- The visible corner post beside a machine's service opening. Datum: the floor under its outer corner. "Along" runs along the machine's front, "in" runs across the opening.
- Leg and frame rail: outer faces 1.2 in. The leg's top is at 152 high; the rail lies from 152 to 182 and starts 24 along.
- Header: underside at 844.8.
- Front panel: continues the front face from 57 along, with its lower edge at 141. Its flange and a bulkhead are screwed to the post with M5, 42 in, at 212, 512 and 812 high.
- A hinged cabinet closes on the opening's face; its gasket presses from 13 to 23 in.
- Two 20 N catches behind the front face, each with two M4 screws 28 apart, 12 along, centred at 187 and 814.
- Washed daily; must look clean.
- 100 wanted yearly.

Three neighbours need three faces: the front to look at, one for the gasket, and one for panel and bulkhead. A single folded channel gives all three with no weld between them. It is 1.2 mm 304 stainless, laser-cut, folded and polished after welding.

The front face is 57 wide, up to the panel. The gasket's face is 31 deep, so the band from 13 to 23 lies well inside it. The inner flange is 55 deep and carries the M5 row at 42. It starts at 186 high, 4 above the rail, which would otherwise block it. Its fold needs a bend relief below it, a slot 4 wide and 2 high in the front face, from 184 to 186 high. Left open, it would let in wash water and dirt, so after folding the whole 4 x 2 mm is filled with weld, and ground flush before the post is polished. The front panel has a like relief right beside it, under its own flange; its designer is asked to have that 4 x 2 mm filled and ground flush too.

Below the skin's edge at 141 a 44 mm wide tab runs on down to 100. With it the post laps the leg by 52 mm, and is welded there. The screw holes are 5.5 and 4.5 mm. The top ends at 844.8, under the header.

The model, in build123d:

```python
"""Front post."""

import math
from build123d import *

SKIN = 1.2
SEAM = 0.2
CLEAR = {3: 3.4, 4: 4.5, 5: 5.5, 6: 6.6, 8: 9}
TUB_W = 680
SIDE = TUB_W / 2
SKIN_LO, SKIN_HI = 141, 846
POST_W, POST_LIP, POST_TAB, POST_TAB_LO = 57, 31, 49, 100
POST_FLANGE = 55
LEG_H = 152
TUBE = 30
FRAME_TOP = LEG_H + TUBE
PANEL_SCREW_ZS = (212, 512, 812)
BAY_SCREW_Y = 298
LATCH_ZS, LATCH_SCREWS, LATCH_XS = (187, 814), (-14, 14), (-12, 14)
UP = (Align.CENTER, Align.CENTER, Align.MIN)


def at(origin, z=(0, 0, 1), x=None):
    return Plane(origin, x_dir=x, z_dir=z).location


def post(d, z0, z1, places=((0, 0),), mode=Mode.ADD):
    with Locations(*places), Locations((0, 0, min(z0, z1))):
        Cylinder(d / 2, abs(z1 - z0), align=UP, mode=mode)


def bore(d, z0, z1, places=((0, 0),)):
    post(d, z0, z1, places, Mode.SUBTRACT)


def pierce(d, places):
    """Holes through a sheet, one at each place on its face."""
    bore(d, -5, 5, places)


def folded(t, *faces, radius=None):
    """Sheet metal from its sharp-cornered faces. The first runs anticlockwise as seen from outside; each later one
    begins with the edge on which it is bent from an earlier one. Where faces meet otherwise, a weld seam is left.
    A shallow air bend comes out at a wider radius."""
    inner, faces = lambda angle: max(radius or t, math.floor(100 * t / abs(angle))), [[Vector(p) for p in face] for face in faces]
    sides = lambda face: list(zip(face, [*face[1:], face[0]]))
    normal = lambda face: sum((a.cross(b) for a, b in sides(face)), Vector()).normalized()

    def meet(side, other):
        way = (side[1] - side[0]).normalized()
        lo, hi = sorted((p - side[0]).dot(way) for p in other)
        return all((p - side[0]).cross(way).length < 1e-4 for p in other) and min(hi, (side[1] - side[0]).length) - max(lo, 0) > 1

    bends, back = [], [[0] * len(face) for face in faces]
    for k in range(1, len(faces)):
        j, i = next((j, i) for j in range(k) for i, side in enumerate(sides(faces[j])) if meet(side, faces[k][:2]))
        a, b = sides(faces[j])[i]
        if (b - a).dot(faces[k][1] - faces[k][0]) > 0:
            faces[k] = [*faces[k][1::-1], *faces[k][:1:-1]]
        bends.append((j, i, k))
    turn = lambda j, i, k: normal(faces[j]).get_signed_angle(normal(faces[k]), sides(faces[j])[i][1] - faces[j][i])
    for j, face in enumerate(faces):
        for i, side in enumerate(sides(face)):
            for k, other in enumerate(faces):
                for m in (m for m, s in enumerate(sides(other)) if k != j and meet(side, s)):
                    half, bent = math.tan(math.radians(turn(j, i, k)) / 2), (j, i, k) in bends or (k, m, j) in bends
                    back[j][i] = t * max(half, 0) + (inner(turn(j, i, k)) * abs(half) if bent else SEAM / 2)
    flats = []
    for face, setbacks in zip(faces, back):
        inward = [normal(face).cross(b - a).normalized() for a, b in sides(face)]
        corners = []
        for i, p in enumerate(face):
            m, n, c = inward[i - 1], inward[i], inward[i - 1].dot(inward[i])
            corners.append(p + (m * (setbacks[i - 1] - c * setbacks[i]) + n * (setbacks[i] - c * setbacks[i - 1])) / (1 - c * c))
        flats.append(corners)
    solids = [Solid.extrude(Face(Wire.make_polygon(f)), normal(f) * -t) for f in flats]
    for j, i, k in bends:
        (a, b), out, angle = sides(flats[j])[i], normal(faces[j]), turn(j, i, k)
        way = (b - a).normalized()
        p, q = a + way * max((flats[k][1] - a).dot(way), 0), b + way * min((flats[k][0] - b).dot(way), 0)
        axis = Axis(p - out * (inner(angle) + t), way) if angle > 0 else Axis(p + out * inner(angle), -way)
        solids.append(Solid.revolve(Face(Wire.make_polygon([p, q, q - out * t, p - out * t])), abs(angle), axis))
    return solids[0].fuse(*solids[1:]).clean()


def flange(a, b, way):
    return [a, b, Vector(b) + Vector(way), Vector(a) + Vector(way)]


def post_blank():
    """The front corner post; the origin is on the floor under its outer corner."""
    top, root = SKIN_HI - SKIN, FRAME_TOP + 4
    return folded(SKIN,
                  [(0, 0, SKIN_LO), (0, 0, top), (-POST_W, 0, top), (-POST_W, 0, root), (-POST_W + 4, 0, root), (-POST_W + 4, 0, root - 2),
                   (-POST_W, 0, root - 2), (-POST_W, 0, SKIN_LO), (-POST_TAB, 0, SKIN_LO), (-POST_TAB, 0, POST_TAB_LO), (-5, 0, POST_TAB_LO), (-5, 0, SKIN_LO)],
                  flange((0, 0, SKIN_LO), (0, 0, top), (0, POST_LIP, 0)),
                  flange((-POST_W, 0, root), (-POST_W, 0, top), (0, POST_FLANGE, 0)))


with BuildPart() as part:
    add(post_blank())
    with Locations((-POST_W, 0, FRAME_TOP + 2)):  # the flange's bend relief, filled with weld and ground flush
        Box(4, SKIN, 2, align=Align.MIN)
    pierce(CLEAR[5], [at((-POST_W, SIDE - BAY_SCREW_Y, z), (1, 0, 0)) for z in PANEL_SCREW_ZS])
    pierce(CLEAR[4], [at((LATCH_XS[0], 0, z + dz), (0, 1, 0)) for z in LATCH_ZS for dz in LATCH_SCREWS])

result = part.part
```
